- Upper half of a rotary evaporator's head housing, with the speed controls. Origin: hub axis (x, toward the flask) crosses tilt axis (y, toward the column); z up; millimetres.
- Lower half: meets it at z 0. M4 screws come from below at x ±34, y -45 and x ±44, y 103; the rear pair also clamps a 4 mm flange centred on z 0.
- Shared openings: 70 mm flange at x -60; turning 47 mm collar at x 66; 25 mm axle at y 117, over which the head slides with a shoe reaching 14 from the axis.
- Lock stud: 11 across, y 60; its knob starts at z 67.
- Scale panel: 80 x 46, faces the user, 47° from level. Behind it, at x -14 and half the panel's height, a potentiometer, 7 mm neck, 7.5 deep, above a casting of radius 35 round the hub.
- Rocker switch: 19 x 12.7, x -37, y 38, snaps into a 2.5 mm wall.
- Ethanol wiping, acetone splashes.
- 3,000 a year.

Controls, lock stud and hub all pass through this cover, so it is moulded, in PBT-GF30. Acetone would attack ABS or polycarbonate. The wall is 2.5 mm, as the switch's snaps need.

- A barrel of 54 mm radius covers the hub, with a box behind it. The joint lies on the hub's axis, so each shared opening is half in this shell and leaves the mould freely.
- The panel's flat lies 47 mm from the hub's axis. Wall and potentiometer take 10 mm, which leaves 2 mm to the casting.
- The potentiometer's 7.2 mm hole is drilled after moulding. It points 47° off the pull and would otherwise need a slide.
- The axle's opening is 30 mm across, so the shoe passes with 1 mm over its top.
- At the stud's axis the roof reaches about z 62, 5 mm under the knob. It rises toward the column, which leaves 3 mm under the rear edge of the knob's 18 mm foot.
- Bosses take threaded inserts for the four screws. They are cored to 5 mm, which leaves about 1.8 mm of wall at the joint. The rear cores run up to z 58, which leaves 2.8 mm under the outer face. Ended at z 54, they would leave 6.8 mm of solid plastic, and plain sink marks outside. A faint ring will still show there, where the boss's wall, which the draft thickens to 2.9 mm, meets the roof. The front cores end at z 14, since the panel's flat comes down to about z 18 over their front edges: at z 20.5 they would break through it. Square to the flat, z 14 leaves 2.8 mm at those edges and about 4.5 mm at the middle, and is still deep enough for insert and screw. Sink marks there will lie under the scale panel. A web 5 mm thick, twice the wall, ties each front boss to the barrel's front, and its sink mark will show outside, below the panel.

The model, in CadQuery:

```python
"""Upper shell. The origin lies on the tilt axis, 123 mm nearer the column than the brief's: the hub axis is at y -123."""

from math import cos, radians, sin, tan
import cadquery as cq

UP = (0, 0, 1)
LEFT = (-1, 0, 0)
RIGHT = (1, 0, 0)
FORE = (0, -1, 0)
SIDES = (-1, 1)
WALL = 2.5
SHOE_LUG = (6, 14)
KNOB_Y = -63
HUB_Y, BARREL_R, HEAD_LEFT, HEAD_RIGHT, HEAD_BACK = -123, 54, -60, (59, 66), -6
DECK_Z, DECK_SLOPE = 50, 6
COLLAR_X, COLLAR_R = (56, 66), (50, 40)
FRONT_SCREWS = [(s * 34, HUB_Y - 45) for s in SIDES]
REAR_SCREWS = [(s * 44, -20) for s in SIDES]
PANEL_SIZE = (80, 46)
DIAL_X = -14
CARRIER_R = 35
WING_T = 4
HUB_COLLAR_NECK = 23.5
ON_PANEL = cq.Plane(cq.Location((0, HUB_Y, 0), (47, 0, 0)) * cq.Location((0, 2, 47)))
ROCKER = (-37, HUB_Y + 38 * cos(radians(DECK_SLOPE)), DECK_Z + 38 * sin(radians(DECK_SLOPE)))
STUD_D = 11


def post(at, along, d, length, draft=0):
    """A round feature that narrows by its draft."""
    if draft:
        end = d / 2 - length * tan(radians(draft))
        return cq.Workplane(obj=cq.Solid.makeCone(d / 2, end, length, at, along))
    return cq.Workplane(obj=cq.Solid.makeCylinder(d / 2, length, at, along))


def pad(at, size, height, draft=0):
    """A rectangular feature that stands on the point at."""
    return cq.Workplane("XY", origin=at).rect(*size).extrude(height, taper=draft)


def head_form(inset):
    """The upper half of the housing, solid: a barrel round the hub and a box behind it."""
    r, slope = BARREL_R - inset, radians(DECK_SLOPE)
    deck, nose, back = DECK_Z - inset, HUB_Y - BARREL_R - 3, HEAD_BACK - inset
    plan = (
        cq.Workplane("XY")
        .polyline([
            (HEAD_LEFT + inset, nose),
            (HEAD_RIGHT[0] - inset, nose),
            (HEAD_RIGHT[1] - inset, back),
            (HEAD_LEFT + inset, back),
        ])
        .close()
        .extrude(80, taper=1)
    )

    box = (
        cq.Workplane("YZ")
        .polyline([(HUB_Y, 0), (0, 0), (0, deck - HUB_Y * tan(slope)), (HUB_Y, deck)])
        .close()
        .extrude(70, both=True)
        .intersect(plan)
    )
    for s, radius in zip(SIDES, (14, 4)):
        box = (
            box.edges()
            .filter(lambda e: e.Length() > 100 and s * e.Center().x > 40 and e.Center().z > 1)
            .fillet(radius - inset)
        )

    collar = cq.Workplane(
        obj=cq.Solid.makeCone(
            COLLAR_R[0] - 1.4 * inset,
            COLLAR_R[1] - 1.4 * inset,
            COLLAR_X[1] - COLLAR_X[0] + 1,
            (COLLAR_X[0] - 1, HUB_Y, 0),
            RIGHT,
        )
    ).intersect(pad((0, HUB_Y, 0), (2 * (COLLAR_X[1] - inset), 140), 60, 1))

    bulge = post((61 - inset, -42, 0), RIGHT, 64 - 2 * inset, 10, 45).intersect(
        pad((0, -42, 0), (2 * (HEAD_RIGHT[1] + 2 - inset), 100), 60, 1)
    )

    c, s = cos(radians(12)), sin(radians(12))
    arch = (
        post((0, HEAD_BACK + 30 * c, -25 + 30 * s), (0, -c, -s), 194 - 2 * inset, 140)
        .intersect(pad((0, -55, 46), (86, 130), 40))
        .intersect(plan)
    )

    barrel = (
        post((-70, HUB_Y, 0), RIGHT, 2 * r, 140)
        .intersect(plan)
        .edges()
        .filter(lambda e: abs(e.Center().x) > 40 and e.Center().z > 1)
        .fillet(5 - inset)
    )
    return (
        barrel.union(box.add(collar).add(bulge))
        .union(arch)
        .union(post((0, KNOB_Y, 54 - inset), UP, 60, 7.5, 70))
    )


# the body, with the recess for the panel
w, h = PANEL_SIZE[0] + 0.6, PANEL_SIZE[1] + 0.6
recess = (
    cq.Workplane(ON_PANEL)
    .placeSketch(
        cq.Sketch().rect(w, h).vertices().fillet(4),
        cq.Sketch().rect(w + 5, h + 11).vertices().fillet(5).moved(cq.Location((0, 4.5, 8))),
    )
    .loft()
)
body = head_form(0).cut(recess)

# the room inside, less the panel's floor and the screw posts
room = head_form(WALL).cut(
    cq.Workplane(ON_PANEL)
    .workplane(offset=-WALL)
    .rect(PANEL_SIZE[0] + 8, 70)
    .extrude(12, taper=-8)
)
for x, y in FRONT_SCREWS:
    room = room.cut(post((x, y, 0), UP, 8.6, 40, -0.6))
    room = room.cut(pad((x, y - 7, 0), (5, 10), 40, -0.6))
for x, y in REAR_SCREWS:
    room = room.cut(post((x, y, WING_T / 2), UP, 8.6, 70, -0.6))

shell = body.cut(room)

# head openings
shell = (
    shell.cut(post((HEAD_LEFT - 1, HUB_Y, 0), RIGHT, 2 * CARRIER_R + 0.6, 8))
    .cut(post((COLLAR_X[1] + 1, HUB_Y, 0), LEFT, 2 * HUB_COLLAR_NECK + 2, 8))
    .cut(post((0, HEAD_BACK + 1, 0), FORE, 2 * SHOE_LUG[1] + 2, 6))
)

# knob and rocker openings
shell = shell.cut(post((0, KNOB_Y, 40), UP, STUD_D + 3, 30, 1)).cut(
    pad((ROCKER[0], ROCKER[1] + 0.1, ROCKER[2] - 6), (13, 19.6), 10, 0.6)
)

# screw wells, which end at least 2.5 under the outside
WELLS = [(*p, 0) for p in FRONT_SCREWS] + [(*p, WING_T / 2) for p in REAR_SCREWS]
for x, y, z in WELLS:
    shell = shell.cut(post((x, y, z), UP, 5, 7))
    shell = shell.cut(post((x, y, z), UP, 5, 56 if z else 14, 0.5))

# dial hole through the panel's floor
shell = shell.cut(cq.Workplane(ON_PANEL).moveTo(DIAL_X, 0).circle(7.2 / 2).extrude(-4))

result = shell
```
